The rear of a robot's equipment cabinet, 400 mm wide and 300 mm high, has an opening 340 mm wide over its full height, through which the arm's controller is changed; this door closes it and lets in the cooling air. Seen from outside and measured from the middle of the rear face, M4 nuts sit at 182 mm to each side, at heights of -120, 0 and 120 mm. An extraction fan for 18 m³/h, with a 47 mm duct round a 25 mm hub, is in the left wall 80 mm above the middle, and a warm power converter 60 mm wide stands inside at 78 mm to the right, between 48 and 148 mm below the middle. The robot works indoors among people, and we build 150 a year.

Nothing loads this door, so a flat 1.5 mm steel sheet, laser cut and powder coated, is enough; six screws hold it flat without folded edges. At 388 by 298 mm it covers the opening and stays inside the cabinet's outline, 6 mm from each side. Its 4.5 mm holes give the M4 screws some play. The air inlet is 18 slots in a block centred 70 mm right and 90 mm below the middle, right behind the converter and diagonally opposite the fan, so the air sweeps past the warm unit and across the cabinet. Together the slots open about 2,960 mm², more than twice the fan's free ring of 1,260, and the air enters at only 1.7 m/s. Each slot is 42 mm long but 4 mm high, which keeps fingers out.

The model, in FreeCAD:

```python
"""Cabinet door."""

import FreeCAD as App
import Part
from FreeCAD import Vector

CAB_T = 1.5
DOOR_W = 388
DOOR_H = 298
DOOR_SCREW_X = 182
DOOR_SCREW_Z = (-120, 0, 120)
UP = Vector(0, 0, 1)


def mirrored(*spots):
    return [(side * x, y) for x, y in spots for side in (-1, 1)]


def slot(length, width, x, y):
    r = width / 2
    a = length / 2 - r
    wire = Part.Wire([
        Part.LineSegment(Vector(-a, -r, 0), Vector(a, -r, 0)).toShape(),
        Part.Arc(Vector(a, -r, 0), Vector(a + r, 0, 0), Vector(a, r, 0)).toShape(),
        Part.LineSegment(Vector(a, r, 0), Vector(-a, r, 0)).toShape(),
        Part.Arc(Vector(-a, r, 0), Vector(-a - r, 0, 0), Vector(-a, -r, 0)).toShape(),
    ])
    return Part.Face(wire).extrude(UP * CAB_T).translated(Vector(x, y, 0))


DOOR_SCREWS = mirrored(*[(DOOR_SCREW_X, z) for z in DOOR_SCREW_Z])

door = Part.makeBox(DOOR_W, DOOR_H, CAB_T, Vector(-DOOR_W / 2, -DOOR_H / 2, 0))
corners = [e for e in door.Edges if e.BoundBox.ZLength > CAB_T / 2]
door = door.makeFillet(4, corners)

holes = [Part.makeCylinder(4.5 / 2, CAB_T, Vector(x, y, 0)) for x, y in DOOR_SCREWS]
door = door.cut(holes)

# air inlet
slots = [
    slot(42, 4, 70 + 50 * (i - 1), -90 + 10 * (j - 2.5))
    for i in range(3)
    for j in range(6)
]
door = door.cut(slots)

result = door
Part.show(result)
```
